- Reinforces the joint between two 6 mm side plates of a belt conveyor, on their flat outer face. One is needed on each side of the conveyor.
- Datum: the bottom of the joint; "forward" is along the conveyor's lower edge. The joint line runs from there to 201 forward and 460 up.
- An upright post stands on the rear plate. Its front edge passes through 70 behind at 10 up, and 116 forward at 450 up.
- A belt cover begins at 530 up.
- Load: about 0.75 t of conveyor hangs ahead of the joint, centred 1.7 m away, shared by two sides.
- Outdoors, dusty, with steady vibration.
- 80 a year.

Each side carries 0.75 t × 9.81 × 1.7 m / 2 = 6.3 kN·m. The butt joint of two 6 mm plates shouldn't be trusted with that alone under vibration, so a flat 8 mm plate of S355 bridges it.

Along the joint line the plate is 480 mm long. If it took the whole moment, the stress would be 6.3 × 10⁶ / (8 × 480² / 6) = 21 MPa.

Its four-sided shape comes from the neighbours. The rear edge leans with the post and stays 5 mm or more clear of it, which still leaves over 60 mm of lap behind the joint. Forward there is room, so the lap grows to about 320 mm at the bottom and 100 at the top. The top edge stops at 450, well below the cover. It is cut flat, with no holes or bends.

The model, in CadQuery:

```python
"""Splice plate. The bottom of the joint lies at x = -1965, z = 0; forward is -x, up is +z."""

import cadquery as cq

SPLICE_PLATE_OUTLINE = [(-2290, 10), (-1900, 10), (-2100, 450), (-2260, 450)]
SPLICE_PLATE_T = 8

result = (
    cq.Workplane("XZ")
    .polyline(SPLICE_PLATE_OUTLINE)
    .close()
    .extrude(SPLICE_PLATE_T / 2, both=True)
)
```
